Water collected in a clear plastic air-filter bowl is let out through a hand-turned cock. This is the cock's fixed half, which carries the moving stem. The bowl's inside floor is the datum.

- Bowl: 8.2 mm hole through to 6.4 mm below the floor. At the top are an O-ring recess, 10.4 mm across and 2 mm deep (ring 7.5 × 1.5), and a hexagonal pocket 12.2 mm across flats rising 2 mm above the floor.
- It goes in from inside and is held from below by a DIN 6799 size 7 clip, 0.9 mm thick.
- Stem: M5 × 0.8, with a 9.5 mm head and a 4 × 1.5 O-ring that seals downward, 3 mm above the floor. It rises 1.6 mm to open. Water enters the stem by a cross hole 3.4 mm below the head and leaves through its 2.2 mm bore.
- A knob under the bowl stops the opening stroke against the part's lower end, 9.7 mm below the floor.
- 1.0 MPa, water, 5 to 60 °C; 100,000 a year.

Standing water and a small thread in regular use call for brass. C360 hexagon bar of 12 mm supplies the key for the bowl's pocket, so only the round features are turned.

The hexagon stays 3 mm high and rests on the floor. At 1.0 MPa the air pushes it down with π/4 × 10.4² = 85 N, onto the bowl and not onto the clip. The 8 mm shank squeezes the 1.5 mm O-ring into 1.2 mm, or 20%, and has a chamfered end to enter it. The clip's groove starts just below the bowl.

Inside the top a 90° cone, 8.5 mm at the mouth, is the seat for the stem's O-ring. Below it a 5.7 mm throat leaves a ring of 5.9 mm² round the 5 mm stem, more than the 3.8 mm² of the stem's bore, so the throat does not choke the drain. The remaining 6.2 mm is threaded M5.

CAD program (FreeCAD, mm):

```python
"""Drain body. Its hexagon sits in the bowl's floor, and a clip under the bowl keeps it there"""

import FreeCAD as App
import Part
from FreeCAD import Vector
from math import cos, radians, sin

GUARD_T = 1.2
GUARD_Z = -101
BOWL_T = 3
FLOOR_Z = GUARD_Z + GUARD_T + BOWL_T
DRAIN_D = 8
DRAIN_Z = -103.2
COCK_Z = -106.5
DRAIN_L = FLOOR_Z - COCK_Z
DRAIN_AF, DRAIN_FLANGE, DRAIN_SEAT, DRAIN_THROAT, DRAIN_THROAT_L = 12, 3, 8.5, 5.7, 6.5
DRAIN_M = 5
CLIP_D, CLIP_T, CLIP_Z = 7, 0.9, DRAIN_Z - FLOOR_Z - 1.1  # DIN 6799 7


def hexagon(across_flats, height):
    """A hexagonal prism on the XY plane, with a corner on +x."""
    radius = across_flats / 2 / cos(radians(30))
    corners = [Vector(radius * cos(radians(a)), radius * sin(radians(a)), 0) for a in range(0, 360, 60)]
    return Part.Face(Part.makePolygon(corners + corners[:1])).extrude(Vector(0, 0, height))


def hole(at, along, *steps):
    """A stepped hole: (diameter, depth) for each step."""
    pieces, start = [], 0
    for d, depth in steps:
        pieces.append(Part.makeCylinder(d / 2, depth - start, at + along * start, along))
        start = depth
    return pieces[0].multiFuse(pieces[1:])


def groove(root_d, z, width, outer_d):
    ring = Part.makeCylinder(outer_d / 2, width, Vector(0, 0, z))
    return ring.cut(Part.makeCylinder(root_d / 2, width, Vector(0, 0, z)))


DOWN = Vector(0, 0, -1)
TOP = Vector(0, 0, DRAIN_FLANGE)

tip = Part.makeCone(DRAIN_D / 2 - 0.4, DRAIN_D / 2, 0.6, Vector(0, 0, -DRAIN_L))
stem = Part.makeCylinder(DRAIN_D / 2, DRAIN_L - 0.6, Vector(0, 0, 0.6 - DRAIN_L))
part = hexagon(DRAIN_AF, DRAIN_FLANGE).multiFuse([stem, tip]).removeSplitter()
part = part.cut(groove(CLIP_D, CLIP_Z, CLIP_T + 0.05, DRAIN_AF))
part = part.cut(Part.makeCone(DRAIN_SEAT / 2, 0, DRAIN_SEAT / 2, TOP, DOWN))
part = part.cut(hole(TOP, DOWN, (DRAIN_THROAT, DRAIN_THROAT_L), (DRAIN_M, DRAIN_FLANGE + DRAIN_L)))

result = part.removeSplitter()
Part.show(result)
```
